Datum: tray centre line (x), back face (y, rearward), mid-height (z); mm.

- Forms the front of a drive tray, 104.4 × 27.2, and houses its latch and handle hinge.
- Handle: 3 mm vertical pin at x = 47, y = 1.8; ears from z = ±9.3 to ±12, their straight back edge 3.8 behind the pin when shut; opens 48.5 degrees, then needs a stop. Its grid enters to z = ±10.6 from x = -22 rightward. Lugs at its tip, which the catch holds, reach left to x = -25.6 and back to y = -4.2, within z = ±5.3.
- Push button, 10.6 × 10.2, at x = -40, travel 2.5. A catch slides 2.5 sideways behind it, up to z = ±6, against a stop at x = -24.2. Its spring seats at x = -46.4, y = -3.1.
- Light pipes: 2.2 square, x = -49.5, z = ±2.3.
- 2.2 screws: x = -40, z = ±9.2, from behind; y = 14.4, z = ±6.2, from the right; x = 33.5, y = 9.6, from below.
- Frame, 0.8 sheet: floor's top at z = -12.8; right rail's inside at x = 51.05, from y = 11.4.
- Shield, 0.1 spring steel: lies on the back face and wraps the hinge block as far as the rail. Contacts along its top edge bend rearward, and their roots must be free to flex.
- A drive may start at y = 17.
- Pin load if the tray jams: 330 N.
- Air passes; UL 94 V-0; 300,000 a year.

So many things need placing against each other that I make them one moulding, in PC-ABS V0, parted at its back face.

The left end is a housing cored from behind, with walls 1.1 to 2 thick, ways for button and catch, and funnels that guide the light pipes into 2.5 holes. The button's hole has 0.15 play all round. Right of it, a pocket takes the handle, with two vent openings behind.

The hinge block is a hollow box with a knuckle beside it. Two 3 mm cheeks carry the pin in a 3.15 bore: 165 N on 3 × 3 mm is 18 MPa. The pocket between them leaves room for a spring. Two bosses behind the knuckle take the side screws, so the pin's load has a short way into the rail. Ribs above and below stop the open ears, braced against the box.

The face behind the handle falls back 0.4 toward the hinge, so that the shut handle stops at its tip. Slides from above and below form the pin's bore, the hollows behind the stop ribs and the floor screw's pilot; one from the right forms the side pilots.

CAD program (CadQuery, mm):

```python
"""Bezel."""

import math
import cadquery as cq

DRIVE_W = 101.6
DRIVE_PLAY = 0.5
HEIGHT = 27.2
HALF_W = 52.2
DRAFT = 0.6
MID = HEIGHT / 2
FACE_Y, FACE_HALF, POCKET_Y = -11.4, 8.4, -4.4
PIVOT, OPEN = (47, 1.8), 48.5
SHEET = 0.8
FOIL = 0.1
RAIL_IN = (DRIVE_W + DRIVE_PLAY) / 2
RIGHT_START = 11.4
WRAP_BEND = 0.5
SLOPE_X, POCKET_X, POCKET_HALF, MULLION_Y = -30, -22.4, 11, -1.5
VENTS = [(-22.2, 0.6), (2.4, 26.4)]
BLOCK_X, BEZEL_RIGHT, WALL, RIB, REBATE = 27.8, 41.2, 1.6, 1.4, (1.8, 0.7)
HINGE_GAP = 0.4  # the face behind the handle falls back toward the hinge, so that the shut handle stops at its tip
BUTTON_X = -40
BUTTON = (10.6, 10.2)
PLAY = 0.2
BUTTON_PLAY = 0.15
RECESS, RECESS_Y, COLLAR = (13.8, 11.4), -9.6, (7.2, 0.7)
KNUCKLE_HALF, KNUCKLE_T, KNUCKLE_R, KNUCKLE_END = 9.2, 3, 3.7, RIGHT_START - PLAY
BLOCK_HALF, BLOCK_END = 10.8, 13.2
STOP_RIB, STOP_T = [(-2.3, 0.3), (2, 0.3), (2.5, 0), (8.5, 0)], 2.2  # along and behind the open ear's back edge
BOSS = 4.6
PILOT = 1.8
PILOT_DEPTH = 6.3
BOSS_Z, FLOOR_BOSS = 9.2, (33.5, 9.6)
ANCHOR_X, ANCHOR_Y, ANCHOR_Z, ANCHOR_END = RAIL_IN - FOIL, 14.4, 6.2, 16.6  # two screws in shear take the pin's load into the right rail
FLOOR_LEAD = 2.6
PIN_BORE = 3.15
TRAVEL = 2.5
LATCH_HALF = 6
BAR_HALF = 4.6
SHOULDER_Y, SEAT_X, STOP_X, NOSE_WINDOW_X = RECESS_Y + 1.1, -46.4, -24.2, -28.2
NOSE_FRONT = -8.8
LEG_X = (-30.4, -28.4)
TAIL_END = (-42.8, -1.2)
COIL_D = 3.5
COIL_Y = -3.1
COIL_ROOM = COIL_D / 2 + PLAY
LUG_BACK = -4.2
EAR_OUT = 12
EAR_R = 3.8
PIPE_X = -49.5
PIPE_PITCH = 4.6
PIPE_HOLE = 2.5
PIPE_FUNNEL = 0.7


def outline(points):
    """A sketch from corners (x, y) or (x, y, radius)."""
    face = cq.Face.makeFromWires(cq.Wire.makePolygon([cq.Vector(p[0], p[1], 0) for p in points], close=True))
    for x, y, radius in (p for p in points if len(p) == 3):
        corner = min(face.Vertices(), key=lambda v: math.hypot(v.X - x, v.Y - y))
        face = face.fillet2D(radius, [corner])
    return cq.Sketch().face(face.outerWire())


def span(x0, x1, y0, y1, radius=None):
    """A rectangle between its edges."""
    return outline([(x, y, radius) if radius else (x, y) for x, y in ((x0, y0), (x1, y0), (x1, y1), (x0, y1))])


def across(y):
    """The upright plane at y; extrusions run toward the front."""
    return cq.Workplane("XZ", origin=(0, y, 0))


def slab(sketch, half):
    """A sketch seen from above, extruded to half above and below z = 0."""
    return cq.Workplane("XY", origin=(0, 0, -half)).placeSketch(sketch).extrude(2 * half)


def lengthwise(sketch):
    """A cross-section (y, z), extruded over the whole width."""
    return cq.Workplane("YZ", origin=(-HALF_W, 0, 0)).placeSketch(sketch).extrude(2 * HALF_W)


def mirrored(half):
    """The corners (a, z) of an upper half, and their mirror images below z = 0."""
    return half + [(p[0], -p[1], *p[2:]) for p in reversed(half)]


def lean(depth, draft=DRAFT):
    return abs(depth) * math.tan(math.radians(draft))


def swung(x, y):
    """Where a point of the shut handle lies when it is open."""
    dx, dy, angle = x - PIVOT[0], y - PIVOT[1], math.radians(OPEN)
    return (PIVOT[0] + dx * math.cos(angle) - dy * math.sin(angle),
            PIVOT[1] + dx * math.sin(angle) + dy * math.cos(angle))


def latch_room():
    """What the core hollows out behind the bezel's button: ways for button, catch and light pipes, and four pockets."""
    half, side = LATCH_HALF + PLAY, BUTTON[0] / 2 + PLAY
    left, rib, deep = 1.3 - HALF_W, half + RIB, FACE_Y + WALL
    guide = BUTTON_X + side
    ways = [span(BUTTON_X - side, guide, -half, half), span(guide + 1.1, STOP_X, -half, half),
            span(left, SEAT_X - 1.2, -half, half)]
    for x0, x1 in ((left, BUTTON_X - BOSS / 2), (BUTTON_X + BOSS / 2, STOP_X)):
        for z0, z1 in ((rib, MID - 2), (2 - MID, -rib)):
            ways.append(span(x0, x1, z0, z1, 0.5))
    room = across(0).placeSketch(*ways).extrude(-deep, taper=DRAFT)
    bar = span(BUTTON_X, guide + 2, -BAR_HALF - 0.3, BAR_HALF + 0.3)
    room = room.union(across(0).placeSketch(bar).extrude(-deep, taper=DRAFT))
    room = room.intersect(lengthwise(outline(mirrored(
        [(0, MID), (deep + MID - FACE_HALF + 0.7, MID), (deep, FACE_HALF - 0.7)]))))
    step, nose_y, slope = LEG_X[0] - TRAVEL - 0.3, NOSE_FRONT - PLAY, SLOPE_X - FACE_Y - WALL * math.sqrt(2)
    room = room.intersect(slab(outline(
        [(-HALF_W, 0), (-HALF_W, deep), (SEAT_X - 1.4, deep), (SEAT_X + 0.4, SHOULDER_Y), (step, SHOULDER_Y),
         (step, nose_y), (nose_y + slope, nose_y), (slope, 0)]), MID))
    # window for the catch's nose
    room = room.union(across(0).placeSketch(span(NOSE_WINDOW_X, STOP_X, -half, half)).extrude(-FACE_Y, taper=DRAFT))
    room = room.union(across(0).placeSketch(span(step, STOP_X, -half, half)).extrude(-nose_y, taper=DRAFT))
    # seat of the catch spring, with a ramp that leads it in
    room = room.union(slab(outline(
        [(BUTTON_X, 0), (SEAT_X - 0.6, 0), (SEAT_X, TAIL_END[1]), (SEAT_X, COIL_Y - COIL_ROOM),
         (BUTTON_X, COIL_Y - COIL_ROOM)]), COIL_ROOM))
    for way in (1, -1):  # funnels that lead the light pipes into their holes
        room = room.union(
            across(deep).center(PIPE_X, way * PIPE_PITCH / 2)
            .rect(PIPE_HOLE + PLAY, PIPE_HOLE + 2 * PIPE_FUNNEL)
            .workplane(offset=PIPE_FUNNEL).rect(PIPE_HOLE, PIPE_HOLE)
            .loft(ruled=True)
        )
    return room


top_y, (px, py), (bx, by) = FACE_Y + MID - FACE_HALF - 0.3, PIVOT, FLOOR_BOSS
bezel = slab(outline(
    [(-HALF_W, 0), (lean(FACE_Y) - HALF_W, FACE_Y, 0.6), (SLOPE_X, FACE_Y, 1.5), (SLOPE_X + POCKET_Y - FACE_Y, POCKET_Y, 1.2),
     (BEZEL_RIGHT, POCKET_Y + HINGE_GAP), (BEZEL_RIGHT, 0)]), MID)
bezel = bezel.intersect(lengthwise(outline(mirrored(
    [(0, MID), (top_y, MID - lean(top_y), 1), (FACE_Y, FACE_HALF, 1)]))))

# finger recess round the button
mouth, floor = RECESS[0] / 2, RECESS[1] / 2
bezel = bezel.cut(slab(outline(
    [(BUTTON_X - mouth, FACE_Y), (BUTTON_X - floor, RECESS_Y), (BUTTON_X + floor, RECESS_Y), (BUTTON_X + mouth, FACE_Y)]), MID))
# collar
bezel = bezel.union(
    across(RECESS_Y).center(BUTTON_X, 0).rect(RECESS[0] + 1, 2 * COLLAR[0]).extrude(COLLAR[1], taper=20))
# pocket for the handle
bezel = bezel.cut(
    across(POCKET_Y - 1).placeSketch(span(POCKET_X, HALF_W, -POCKET_HALF, POCKET_HALF))
    .extrude(POCKET_Y - 1 - MULLION_Y, taper=DRAFT))
# vents
bezel = bezel.cut(
    across(MULLION_Y)
    .placeSketch(*[span(left, right, PLAY - POCKET_HALF, POCKET_HALF - PLAY, 0.4) for left, right in VENTS])
    .extrude(MULLION_Y))
# rebate that frees the roots of the shield's upper contacts
bezel = bezel.cut(lengthwise(span(-REBATE[0], 0, MID - REBATE[1], MID)))

bezel = bezel.cut(latch_room())
# way in for the handle's lugs
bezel = bezel.cut(
    across(LUG_BACK + 0.5)
    .placeSketch(span(STOP_X - 0.5, POCKET_X + 0.5, -LATCH_HALF - PLAY, LATCH_HALF + PLAY))
    .extrude(4))
# holes for the button and the light pipes
half_w, half_h = BUTTON[0] / 2 + BUTTON_PLAY, BUTTON[1] / 2 + BUTTON_PLAY
bezel = bezel.cut(
    across(SHOULDER_Y).placeSketch(span(BUTTON_X - half_w, BUTTON_X + half_w, -half_h, half_h, 1)).extrude(4))
bezel = bezel.cut(
    across(SHOULDER_Y).pushPoints([(PIPE_X, -PIPE_PITCH / 2), (PIPE_X, PIPE_PITCH / 2)])
    .rect(PIPE_HOLE, PIPE_HOLE).extrude(4))

# hinge block: a blind box, and the knuckle beside it
bezel = bezel.union(
    across(0).placeSketch(span(BLOCK_X, BEZEL_RIGHT, -BLOCK_HALF, BLOCK_HALF)).extrude(-BLOCK_END, taper=DRAFT))
bezel = bezel.union(
    across(0).placeSketch(span(BEZEL_RIGHT - 0.5, HALF_W, -KNUCKLE_HALF, KNUCKLE_HALF)).extrude(-KNUCKLE_END, taper=DRAFT))
bezel = bezel.union(slab(outline(
    [(BEZEL_RIGHT - 0.5, 0), (BEZEL_RIGHT - 0.5, MULLION_Y), (px - 3, py - KNUCKLE_R), (px + 3, py - KNUCKLE_R, 2), (HALF_W, 0)]),
    KNUCKLE_HALF))
# bosses for the screws through the rail
bezel = bezel.union(
    across(KNUCKLE_END)
    .placeSketch(*[span(ANCHOR_X - PILOT_DEPTH - 1.2, ANCHOR_X, z - BOSS / 2, z + BOSS / 2, 0.8) for z in (-ANCHOR_Z, ANCHOR_Z)])
    .extrude(KNUCKLE_END - ANCHOR_END, taper=DRAFT))
bezel = bezel.faces(">Y").edges().fillet(WRAP_BEND)
for left, right, half, end in ((BLOCK_X + RIB, BEZEL_RIGHT - RIB, BLOCK_HALF - WALL, BLOCK_END - WALL),
                               (BEZEL_RIGHT + PLAY, HALF_W - 1.5, KNUCKLE_HALF - KNUCKLE_T, KNUCKLE_END - RIB)):
    bezel = bezel.cut(
        across(py - KNUCKLE_R).placeSketch(span(left, right, -half, half, 1))
        .extrude(py - KNUCKLE_R - end, taper=DRAFT)
        .faces(">Y").edges().fillet(0.4))

# boss for the screw from below, and its foot on the floor
bezel = bezel.union(
    across(BLOCK_END - WALL)
    .placeSketch(span(bx - BOSS / 2, bx + BOSS / 2, 0.5 - BLOCK_HALF, SHEET - MID + PILOT_DEPTH + 1.2, 0.5))
    .extrude(BLOCK_END - WALL - by + BOSS / 2, taper=DRAFT))
bezel = bezel.union(
    cq.Workplane("XY", origin=(0, 0, SHEET - MID))
    .placeSketch(outline([(bx - BOSS / 2 - 0.2, 0), (bx + BOSS / 2 + 0.2, 0),
                          (bx + BOSS / 2, by + BOSS / 2, 1.5), (bx - BOSS / 2, by + BOSS / 2, 1.5)]))
    .extrude(MID - SHEET - BLOCK_HALF + 0.5))
bezel = (
    bezel.copyWorkplane(cq.Workplane(cq.Plane(origin=(bx, by, SHEET - MID), xDir=(1, 0, 0), normal=(0, 0, -1))))
    .pushPoints([(0, 0)])
    .cskHole(PILOT, FLOOR_LEAD, 90, PILOT_DEPTH)
)
bezel = bezel.cut(
    cq.Workplane("YZ", origin=(ANCHOR_X, 0, 0))
    .pushPoints([(ANCHOR_Y, ANCHOR_Z), (ANCHOR_Y, -ANCHOR_Z)])
    .circle(PILOT / 2).extrude(-PILOT_DEPTH))

# ribs that stop the handle's ears when it is open, each braced against the box
face, root = [swung(px + along, py + EAR_R + behind) for along, behind in STOP_RIB], BEZEL_RIGHT - 0.2
(x, y), brace, rise = swung(px, py + EAR_R + STOP_T), KNUCKLE_END - WALL, math.tan(math.radians(OPEN))
rib_plane = cq.Workplane("XY", origin=(0, 0, KNUCKLE_HALF - 0.2))
stop = (
    rib_plane
    .placeSketch(outline([*face, (face[-1][0], KNUCKLE_END - 0.1), (root, KNUCKLE_END - 0.1), (root, face[0][1])]))
    .extrude(EAR_OUT - KNUCKLE_HALF, combine=False)
    .cut(
        rib_plane
        .placeSketch(outline([(root, y + (root - x) * rise), (x + (brace - y) / rise, brace, 0.6), (root, brace)]))
        .extrude(EAR_OUT - KNUCKLE_HALF, combine=False)
    )
)
bezel = bezel.union(stop).union(stop.mirror("XY"))

bezel = bezel.cut(cq.Workplane("XY", origin=(px, py, -MID)).circle(PIN_BORE / 2).extrude(HEIGHT))
# pilot holes
bezel = bezel.cut(
    across(0).pushPoints([(BUTTON_X, -BOSS_Z), (BUTTON_X, BOSS_Z)])
    .circle(PILOT / 2).extrude(PILOT_DEPTH, taper=DRAFT))

result = bezel
```
